The shaft of a 200 µL pipette carries the tip, guides the air and houses the piston's seal. Heights count from its lower end.

- Tip end: a soft cone will be moulded over it, 4.75 mm across at 0 and 5.52 mm at 11 mm. It must not pull off.
- Piston: 4 mm, its end moving between 55.5 and 78 mm. Air passes freely below it.
- Seal: O-ring 3.8 x 1.5 mm at 81 mm, pressed down by a spring through a bush with a 9 mm flange, from 83.2 mm up. The ring must stay put and be squeezed 10 to 20%.
- Ejector sleeve, sliding outside: bore 6.0 mm at 17, 7.4 at 39, 9.0 at 78.5 mm, then 12.4 mm. Its step stops against the shaft at 78.5 mm.
- Top: M12 x 1 into a housing, from 86.5 to 93 mm; unscrewed with a spanner for cleaning.
- 50 N pushes up on the tip end. Autoclaved at 121 °C. 10,000 a year.

One bore does three jobs here, so I make it widen upward, from 1.6 mm at the tip to 9.4 mm at the thread. A single tapered core then forms it, with no parting line across the seal's seat. Medical polypropylene bears the autoclave, and a suitable elastomer fuses to it.

The O-ring lies in a 6.65 mm gland, which squeezes its cord by 12%. The seat under it slopes at 15°, so the spring wedges the ring inward onto the piston and it can't shift.

Under the soft cone the core is 3.5 mm across at its end, which leaves about 0.6 mm of elastomer, and a groove keys the cone. The groove is the weakest section: 50 N on 6.3 mm² is 8.0 MPa, low for this material.

Outside, the shaft follows the sleeve's bore with about 0.2 mm of clearance and steps out to 11.6 mm at 78.5 mm as its stop. Two flats above that step, 10 mm apart, take the spanner.

The part in CadQuery (millimetres):

```python
"""Shaft. Its lower end lies at z = 0; the heights in the constants and corner lists count from the end of the fitted tip, 43 mm lower."""

import math
import cadquery as cq

TIP_L = 50
TIP_TAPER = 0.07
TIP_SEAT = 7
CONE_D, CONE_L = 4.75, 11
CONE_Z = TIP_L - TIP_SEAT
CONE_TOP = CONE_Z + CONE_L
CONE_TOP_R = (CONE_D + TIP_TAPER * CONE_L) / 2
CORE = [(1.75, CONE_Z), (1.78, CONE_Z + 1), (1.63, CONE_Z + 1.4), (1.66, CONE_Z + 2.6), (1.87, CONE_Z + 3.4), (2.15, CONE_TOP, 0.4)]  # the shaft's hard core, grooved to key the cone
CLIP_TOP = 59
SHOULDER_Z, SEAL_Z, SHAFT_TOP, SHAFT_FLATS = 121.5, 124, 136, 10
HOUSING_Z = 129.5
THREAD = 12
RING_BORE, RING_CORD, GLAND_D, SEAT_ANGLE = 3.8, 1.5, 6.65, 15


def turned(origin, points):
    """A round body from (radius, height) corners, whose height origin becomes z = 0; a third number rounds the corner."""
    corners = [(r, z - origin) for r, z, *_ in points]
    section = cq.Sketch().polygon(corners + corners[:1])
    for r, z, radius in (p for p in points if len(p) == 3):
        section = section.vertices(cq.selectors.NearestToPointSelector((r, z - origin, 0))).fillet(radius).reset()
    return cq.Workplane("XZ").placeSketch(section).revolve(360, (0, 0, 0), (0, 1, 0))


r, gland, slant = THREAD / 2, GLAND_D / 2, math.radians(SEAT_ANGLE)
seat = [(x, SEAL_Z - RING_CORD / 2 / math.cos(slant) + (x - (RING_BORE + RING_CORD) / 2) * math.tan(slant)) for x in (gland, 2.4)]  # wedges the ring onto the piston
outside = [*CORE, (CONE_TOP_R, CONE_TOP), (2.82, CLIP_TOP + 1), (3.5, 82), (4.3, SHOULDER_Z), (5.8, SHOULDER_Z), (5.9, HOUSING_Z - 0.5), (r, HOUSING_Z), (r, SHAFT_TOP - 0.3), (r - 0.3, SHAFT_TOP)]
inside = [(4.7, SHAFT_TOP), (4.6, SEAL_Z + 1.9), (gland + 0.3, SEAL_Z + 1.9), (gland, SEAL_Z + 1.2), *seat, (2.15, 97), (1.75, 88), (1.35, 60), (0.9, CONE_TOP + 1), (0.8, CONE_Z)]
shaft = turned(CONE_Z, outside + inside)

flat_h = SEAL_Z + 1 - SHOULDER_Z
grow = flat_h * math.tan(math.radians(1))
for side in (-1, 1):  # flats to unscrew it by
    flat = (
        cq.Workplane("XY", origin=(0, side * (SHAFT_FLATS / 2 + 1), SHOULDER_Z - CONE_Z))
        .rect(10 + 2 * grow, 2 + 2 * grow)
        .workplane(offset=flat_h)
        .rect(10, 2)
        .loft(ruled=True)
    )
    shaft = shaft.cut(flat)

result = shaft
```
